At the end of a sprayer's soft dip tube hangs a small polypropylene dome that sinks to the lowest point of the bottle. We need its lower half: it shuts in the weights and the filter, lets liquid in, and comes off by hand for cleaning.

Datum: the dome's lower rim, z up into the dome.
- Dome bore: 16.6 mm. A groove 0.38 mm deep runs round it from z 1.4 to 1.9, with a ramp down to z 0.7.
- Filter mesh: 16.5 mm across, 0.3 mm thick, to be clamped against a shoulder at z 2.7.
- Weights: four stainless washers, 14 mm outside, 7.4 mm bore, 1.6 mm thick, below the mesh.
- The tube above has a 3 mm bore; don't throttle it.

It lives in water with mild detergent. Make it for 50,000 sprayers a year, one each.

A cup in polypropylene does it, moulded in a simple two-part tool that parts at the crest of its snap lugs.

The washers stack to 6.4 mm, so the floor's inside lies at z −4.7 and leaves 0.7 mm below the mesh. The rim ends at z 2.4, which clamps the 0.3 mm mesh on its shoulder.

Only two lugs, 3 mm wide, catch the groove, each by 0.38 mm. With 0.1 mm of play all round and a wall of about 1 mm, the rim can go oval between them, so fingers can pull the cap off. A full bead would have to shrink all round. The pull is estimated at 30 N and needs a test.

Four 2.2 mm inlets in the floor lie within the washers' bore, so the washers leave them practically open. Together they open 15 mm², twice the tube's 7 mm².

CAD program (FreeCAD, mm):

```python
"""Pickup cap."""

import FreeCAD as App
import Part
from FreeCAD import Vector

PLAY = 0.1
CAP_D, CAP_Z, CAP_LAP, CAP_WALL, CAP_BEAD, CAP_RAMP = 16.6, -5.8, 2.4, 1.1, 0.38, (0.7, 1.4)
CAP_LUG = 3  # width of the cap's two snap lugs


def turned(*points):
    outline = [Vector(x, 0, z) for x, z in points]
    face = Part.Face(Part.makePolygon(outline + outline[:1]))
    return face.revolve(Vector(0, 0, 0), Vector(0, 0, 1), 360)


def make_pickup_cap():
    """Two lugs catch in the pickup's groove. The rim has play to go oval, so that fingers get the cap on and off."""
    r, crest, bore = CAP_D / 2 - PLAY, CAP_D / 2 + CAP_BEAD, CAP_D / 2 - CAP_WALL
    floor, foot = CAP_Z + CAP_WALL, CAP_RAMP[0] - 0.2
    cap = turned((0, CAP_Z), (r - 0.9, CAP_Z), (r - 0.1, CAP_Z + 0.8), (r, foot), (r, CAP_LAP), (bore + 0.1, CAP_LAP), (bore, floor), (0, floor))
    cap.rotate(Vector(0, 0, 0), Vector(0, 0, 1), 90)  # puts the seam under a lug
    bead = turned((r, foot), (crest, CAP_RAMP[1]), (crest, CAP_RAMP[1] + 0.3), (r, CAP_LAP))
    lugs = bead.common(Part.makeBox(CAP_LUG, 3 * r, CAP_LAP, Vector(-CAP_LUG / 2, -1.5 * r, 0)))
    inlets = [
        Part.makeCylinder(1.1, CAP_WALL, Vector(x, y, CAP_Z))
        for x, y in ((2.6, 0), (0, 2.6), (-2.6, 0), (0, -2.6))
    ]
    return cap.fuse(lugs).cut(inlets).removeSplitter()


result = make_pickup_cap()
Part.show(result)
```
